Design the piece that joins a metal hip joint to a 5 mm polycarbonate plate without squeezing the plastic. The datum is the plate's outer face, where the joint's 56 mm base lands; the base has a 31 mm pilot, 1.5 mm long, and M4 threads on a 19 mm radius at 0, 90, 210 and 270°. It must be able to turn 12° each way before it is locked. The plate has a 50 mm hole with three tongues of 5.5 mm radius, centred on its edge at 45, 150 and 315°, with inside corners of 3.2 mm radius at their roots. Behind, a 58.4 mm recess leaves 3.4 mm of plate. The M4 heads are 2.2 mm high on 9 × 0.8 mm washers, and a pad against the wearer covers everything, so nothing may stand more than 6 mm behind the datum. Stumbles bring 10 N m about the axis. We build 200 a year.

Metal has to carry the whole clamp, so the hub is milled from 6061-T6 and reaches through the plate. Its spigot is 3.5 mm tall against 3.4 mm of plate: the base lands on the hub, and the plate keeps 0.1 mm of room under a 58 mm flange, 2 mm thick.

Three bays fit the plate's tongues. At 10 N m each tongue takes about 150 N, or 8 MPa. Their uneven spacing lets the hub in one way only.

Four arc slots, 4.5 mm wide, give the 12° each way. Seats 9.5 mm wide, cut from behind, leave a 1.8 mm floor and sink the screw heads 0.7 mm below the back. With 2.5 kN in each screw, friction holds 4 × 2.5 kN × 19 mm × 0.15 = 28 N m.

CAD program (CadQuery, mm):

```python
"""Mount hub. Keyed into the hip plate. It takes the screws' whole clamp, and their heads lie sunk in it; the plate lies unsqueezed between its flange and the hip base.

Z points outward, away from the wearer, and the plate's outer face lies at z = -6.5. Angles run anticlockwise as seen from outside."""

import math
import cadquery as cq

PRESS = 0.04
LEAD_IN = 0.3
INSIDE_R = 3.2
CLEARANCE = {3: 3.4, 4: 4.5, 5: 5.5}
M4_WASHER_D = 9
BASE_T = 6
BASE_GAP = 0.5
BASE_PILOT_D = 31
BASE_BACK = -BASE_GAP - BASE_T
MOUNT_R, MOUNT_ANGLES, MOUNT_SWING = 19, (0, 90, 210, 270), 12  # four M4 that fit one way only; metal on metal at 2.5 kN each, they hold 28 N m
BEVEL = 1
PLATE_T = 5
PLATE_BACK = BASE_BACK - PLATE_T
MOUNT_HUB_D, MOUNT_FLANGE_D, MOUNT_FLANGE_T, MOUNT_FLOOR_T, MOUNT_RECESS = 50, 58, 2, 1.8, 1.5
MOUNT_KEY_R, MOUNT_KEY_ANGLES = 5.5, (45, 150, 315)  # tongues of the plate in bays of the hub
MOUNT_FLANGE_Z, MOUNT_SEAT = PLATE_BACK + MOUNT_RECESS, BASE_BACK - MOUNT_FLOOR_T


def sin(angle):
    return math.sin(math.radians(angle))


def cos(angle):
    return math.cos(math.radians(angle))


def polar(radius, angle):
    return radius * cos(angle), radius * sin(angle)


def arc_slot(radius, start, end, width, pin, z):
    """A pin of that diameter meets its ends at the angles start and end."""
    play = math.degrees((width - pin) / 2 / radius)
    first, middle, last = start + play, (start + end) / 2, end - play
    inner, outer = radius - width / 2, radius + width / 2

    def tip(angle, reach):
        x, y = polar(radius, angle)
        return x - reach * sin(angle), y + reach * cos(angle)

    return (
        cq.Workplane("XY", origin=(0, 0, z))
        .moveTo(*polar(inner, first))
        .threePointArc(polar(inner, middle), polar(inner, last))
        .threePointArc(tip(last, width / 2), polar(outer, last))
        .threePointArc(polar(outer, middle), polar(outer, first))
        .threePointArc(tip(first, -width / 2), polar(inner, first))
        .close()
    )


def mount_slots(z, wider=0):
    """The hip base turns in these to set the angle at which the assist begins."""
    return [arc_slot(MOUNT_R, angle - MOUNT_SWING, angle + MOUNT_SWING, CLEARANCE[4] + wider, 4 + wider, z) for angle in MOUNT_ANGLES]


def mount_seats(z):
    return mount_slots(z, M4_WASHER_D - 4)


def mount_spigot(z, height, more=0):
    """The hub's spigot and the plate's hole for it."""
    bays = (
        cq.Workplane("XY", origin=(0, 0, z))
        .pushPoints([polar(MOUNT_HUB_D / 2, angle) for angle in MOUNT_KEY_ANGLES])
        .circle(MOUNT_KEY_R - more / 2)
        .extrude(height)
    )
    return (
        cq.Workplane("XY", origin=(0, 0, z))
        .circle((MOUNT_HUB_D + more) / 2)
        .extrude(height)
        .rotate((0, 0, 0), (0, 0, 1), MOUNT_KEY_ANGLES[0])  # the seam lies in a bay, away from the corners that get blended
        .cut(bays)
        .edges("|Z")
        .filter(lambda e: math.hypot(e.Center().x, e.Center().y) > MOUNT_HUB_D / 2)
        .fillet(INSIDE_R + more / 2)
    )


back = MOUNT_FLANGE_Z - MOUNT_FLANGE_T
hub = (
    cq.Workplane("XY", origin=(0, 0, back))
    .circle(MOUNT_FLANGE_D / 2)
    .extrude(MOUNT_FLANGE_T)
    .faces("<Z")
    .chamfer(BEVEL)
    .union(mount_spigot(MOUNT_FLANGE_Z, BASE_BACK - MOUNT_FLANGE_Z, PRESS))
    .faces(">Z")
    .workplane(origin=(0, 0, BASE_BACK))
    .hole(BASE_PILOT_D)
    .faces(">Z")
    .edges()
    .chamfer(LEAD_IN)
)
for slot, seat in zip(mount_slots(back), mount_seats(back)):
    hub = hub.cut(slot.extrude(BASE_BACK - back)).cut(seat.extrude(MOUNT_SEAT - back))

result = hub
```
